Each of a drone's four hanging motors needs a fixed core that carries its stator and bearings, which makes 40,000 a year. Its upper face seats in a recess 17.3 mm across and 0.5 mm deep, under a 2 mm floor through which four M2 x 5 screws come on a 12 mm circle. Measured down from that face, two bearings, 7 mm across and 3 mm high, lie at 0 to 3 and 8 to 11 mm, and a stator with an 8.64 mm bore at 4.9 to 9.4 mm; the turning rotor's floor is at 11.8 mm. Phase wires pass 9.3 mm from the axis. The rotor pushes up on the lower bearing with 4.4 N at most, turns at up to 20,000 rpm and reacts with 0.04 N m. Air is damp and the windings run warm.

At 20,000 rpm the two bearings must share one axis, so both seats are bored in one chucking. The base is turned from aluminium 6061-T6, which also takes threads and leads heat away from the stator, and is anodised against damp.

The seats measure 6.99 mm for a light press on the outer rings. Between them the bore narrows to 6 mm. That leaves a shoulder about 0.5 mm wide, against which the lower bearing delivers the thrust.

The tube is 8.6 mm across, which leaves 0.8 mm of wall round the lower seat and a bonding gap of 0.02 mm to the stator. A 9.6 mm collar sets the stator's height.

The flange is 17 mm across and 3 mm thick. The M2 threads run right through it, 1.5 diameters deep, with 1.5 mm of metal on both sides of each hole. The torque puts only 0.04 / (4 x 0.006) = 1.7 N on each screw.

The part in FreeCAD (millimetres):

```python
"""Motor base, the way up it hangs in the drone: z points up from the ground, and the upper face is at MOTOR_SEAT_Z."""

import math
import FreeCAD as App
import Part
from FreeCAD import Vector

MOTOR_SEAT_Z = 68.2
BEARING_D = 7
BEARING_H = 3
BASE_D, BASE_T, TUBE_D, COLLAR_D, WEB_D = 17, 3, 8.6, 9.6, 6
BEARING_SEAT_D = BEARING_D - 0.01
TUBE_END_Z = 57.2
STATOR_Z = 58.8
STATOR_H = 4.5
UPPER_BEARING_Z = MOTOR_SEAT_Z - BEARING_H
MOTOR_PCD, MOTOR_SCREW_D = 12, 2


def polar(radius, angle):
    return radius * math.cos(math.radians(angle)), radius * math.sin(math.radians(angle))


MOTOR_SCREWS = [polar(MOTOR_PCD / 2, 45 + 90 * k) for k in range(4)]


def outline(points):
    """A face through the points, given as (x, z)."""
    corners = [Vector(x, 0, z) for x, z in points]
    return Part.Face(Part.makePolygon(corners + corners[:1]))


CHAMFER = 0.3
BASE_LOW_Z = MOTOR_SEAT_Z - BASE_T
BASE_OUTSIDE = [(TUBE_D / 2 - CHAMFER, TUBE_END_Z), (TUBE_D / 2, TUBE_END_Z + CHAMFER), (TUBE_D / 2, STATOR_Z + STATOR_H), (COLLAR_D / 2, STATOR_Z + STATOR_H),
                (COLLAR_D / 2, BASE_LOW_Z), (BASE_D / 2 - CHAMFER, BASE_LOW_Z), (BASE_D / 2, BASE_LOW_Z + CHAMFER)]

seat_r, web_r = BEARING_SEAT_D / 2, WEB_D / 2
bore = [(seat_r + 0.2, MOTOR_SEAT_Z), (seat_r, MOTOR_SEAT_Z - 0.2), (seat_r, UPPER_BEARING_Z), (web_r, UPPER_BEARING_Z),
        (web_r, TUBE_END_Z + BEARING_H), (seat_r, TUBE_END_Z + BEARING_H), (seat_r, TUBE_END_Z + 0.2), (seat_r + 0.2, TUBE_END_Z)]
profile = outline([*BASE_OUTSIDE, (BASE_D / 2, MOTOR_SEAT_Z - CHAMFER), (BASE_D / 2 - CHAMFER, MOTOR_SEAT_Z), *bore])
part = profile.revolve(Vector(0, 0, 0), Vector(0, 0, 1), 360)
for x, y in MOTOR_SCREWS:
    part = part.cut(Part.makeCylinder(MOTOR_SCREW_D / 2, BASE_T + 2, Vector(x, y, BASE_LOW_Z - 1)))

result = part
Part.show(result)
```
